A gear pin in a servo needs a firm upper seat in the cover, which is glass-filled nylon. The cover has a milled blind hole for this seat, 5.0 mm across, open downward. Take the floor of the hole as zero and measure down.

The pin is hardened steel, 1.975 mm thick, and ends at 0.2. It is fixed at its lower end, and the cover must slip over it by hand at assembly and come off again for service. A steel gear turns on the pin. Its hub, 4 mm across, lies at 3.6 and may lift by 0.2 before this part stops it. The mouth of the hole is at 3.2; over the last 0.3 the hole widens to 5.3 mm as a lead-in.

At stall the pin presses sideways with about 220 N; a crash doubles that. Grease is present, and temperatures run from −15 to 70 °C. Make 20,000 a year.

Straight in the nylon, 220 N on a pin 1.975 mm thick and 3.0 mm deep would press with 37 MPa. A bush in the 5 mm hole bears on 3.2 − 0.3 − 0.15 = 2.75 mm of its depth, between the hole's lead-in and the bush's own chamfer, and brings this down to 220 / (5 × 2.75) = 16 MPa.

I turn it from brass C360, which cuts fast and runs well against a steel hub. It is 3.4 mm high, so it stands 0.2 mm out of the hole and its end face stops the gear. That part is a collar of 3.4 mm, smaller than the hub, so only brass touches the gear and the nylon stays clear of it.

The outside is knurled to 5.04 mm, which grips when the bush is pressed in. The bore is reamed to 1.98 mm. That gives the pin 0.005 mm of play: it slips in by hand but cannot rattle. Chamfers of 0.15 mm at both ends of the bore lead the pin in as the cover comes down.

The part in CadQuery (millimetres):

```python
"""Pin bush."""

import cadquery as cq

EDGE = 0.15  # chamfer of the small turned pieces
STOREY_GAP, END_PLAY = 0.5, 0.2
GEAR1_Z, WHEEL1_T = -0.5, 0.9
GEAR2_Z = GEAR1_Z + WHEEL1_T + STOREY_GAP
WHEEL2_T = 1.1
GEAR3_Z, OUTPUT_WHEEL_T = GEAR2_Z + WHEEL2_T + STOREY_GAP, 3.1
PINION3_H = OUTPUT_WHEEL_T + STOREY_GAP
WHEEL3_Z = GEAR3_Z + PINION3_H
WHEEL3_WEB = 0.9
HUB_H = 0.3
GEAR3_TOP = WHEEL3_Z + WHEEL3_WEB + HUB_H
MIDDLE_BORE = 2
PIN_PLAY = 0.025
PIN_SLIP = 0.005
MIDDLE_PIN_D = MIDDLE_BORE - PIN_PLAY
BUSH_FLOOR = 10.9
PIN_BUSH = (5, MIDDLE_PIN_D + PIN_SLIP, 3.4, BUSH_FLOOR - GEAR3_TOP - END_PLAY)
KNURL, BUSH_COLLAR_H = 0.04, 0.2


def turned(outline):
    """The solid about Z whose half section runs through these (diameter, z)."""
    return (
        cq.Workplane("XZ")
        .polyline([(d / 2, z) for d, z in outline])
        .close()
        .revolve(360, (0, 0, 0), (0, 1, 0))
    )


def chamfered(d, height):
    return [(d - 2 * EDGE, 0), (d, EDGE), (d, height - EDGE), (d - 2 * EDGE, height)]


def bore_outline(top, foot, d, finished_d):
    """A bore from the top down, with the lead-ins of the finished bore at both ends."""
    mouth = finished_d + 2 * EDGE
    lead_in = (mouth - d) / 2
    return [(mouth, top), (d, top - lead_in), (d, foot + lead_in), (mouth, foot)]


def bush_outline(seat_d, collar_d, height):
    """From the thrust face, at z = 0, to the end that goes in first."""
    return [
        (collar_d, 0),
        (collar_d, BUSH_COLLAR_H),
        (seat_d + KNURL, BUSH_COLLAR_H),
        *chamfered(seat_d + KNURL, height)[2:],
    ]


seat_d, bore, collar_d, height = PIN_BUSH

result = turned(bush_outline(seat_d, collar_d, height) + bore_outline(height, 0, bore, bore))
```
